A white highlight in a toy robot's left eye is lit by one LED, and this part carries that light to the face; 50,000 are made a year. Measured forward from the LED board, on the LED's axis, a black mask's floor begins at 1.7 mm with a 5.6 mm hole, and the face window's inner side lies at 14.4 mm, sloping back by about 11 degrees toward the robot's left and 7 degrees upward. A pocket in the back of that floor, 2.2 mm wide and 0.6 mm deep, reaches 4.15 mm from the axis toward the eye's middle, to the robot's left and 39 degrees below level; the part must stay put, the right way round, when the toy is dropped.

The window slopes two ways, so the dot's front must follow it and the part must not turn. One key, 2 mm wide, stands 1.2 mm out from the side and drops into the mask's pocket. It sets the angle and stops the dot from moving forward. The board, 0.1 mm behind its foot, shuts it in, so it needs no glue.

I mould it in clear polycarbonate with a frosted front, which spreads the LED's light over the whole dot. The body is 5.5 mm across at the foot, tapers by 0.6 degrees and is about 14 mm long. Solid, it would sink and cool slowly, so a 3.1 mm bore from behind leaves 1.2 mm walls and a 1.5 mm front, and gives the LED room.

The part in CadQuery (millimetres):

```python
"""Left eye dot, built where it sits in the robot: forward is -Y, up is +Z and the robot's left is +X.
The LED's axis lies at x = 15, z = 166.1, and the front of its board at y = -37."""

import math
import cadquery as cq

THIN_WALL = 1.6
RIB = 1.2
RIB_DRAFT = 0.6
PLAY = 0.1
HEAD_Z, HEAD_HALF, HEAD_UP, HEAD_DOWN = 157.5, 67.5, 62.3, 52
HEAD_DEEP = 55
EYE_X = 22
EYE_Z = 160.5
DOT_X, DOT_Z, DOT_D = -7, 5.6, 5.5
EYE_BOARD_Y = -37
DOT_ANGLE = 141
DOT_KEY_WIDE, DOT_KEY_Y = 2, -39.2


def closed(points):
    edge = cq.Edge.makeSpline(
        [cq.Vector(*p) for p in points],
        periodic=True,
        parameters=list(range(len(points) + 1)),
    )
    return cq.Wire.assembleEdges([edge])


def head(depth):
    """The rounded shape of the head, depth below its surface."""
    sections = []
    for k in range(-8, 9):
        x, size = (HEAD_HALF - depth) * math.sin(math.radians(9.5 * k)), math.cos(math.radians(9.5 * k))
        sections.append(closed([(x, (HEAD_DEEP - depth) * size * math.cos(j * math.pi / 12),
                                 HEAD_Z + ((HEAD_UP if j < 12 else HEAD_DOWN) - depth) * size * math.sin(j * math.pi / 12)) for j in range(24)]))
    return cq.Workplane(obj=cq.Solid.makeLoft(sections))


def dot(y):
    """A workplane across the LED's axis that faces forward."""
    return cq.Workplane("XZ", origin=(EYE_X + DOT_X, y, EYE_Z + DOT_Z))


DOT_Y = EYE_BOARD_Y - PLAY

# The key that clocks the dot and holds it back. It points toward the middle of the eye.
key = (
    dot(DOT_Y)
    .transformed(rotate=(0, 0, DOT_ANGLE + 180))
    .center(DOT_D / 2 + 0.35, 0)
    .rect(1.7, DOT_KEY_WIDE)
    .extrude(DOT_Y - DOT_KEY_Y)
)

bore = (
    dot(DOT_Y + 1)
    .circle(DOT_D / 2 - RIB)
    .extrude(20, taper=RIB_DRAFT)
    .intersect(head(2 * THIN_WALL))
)

result = (
    dot(DOT_Y)
    .circle(DOT_D / 2)
    .extrude(20, taper=RIB_DRAFT)
    .intersect(head(THIN_WALL + PLAY))
    .union(key)
    .cut(bore)
)
```
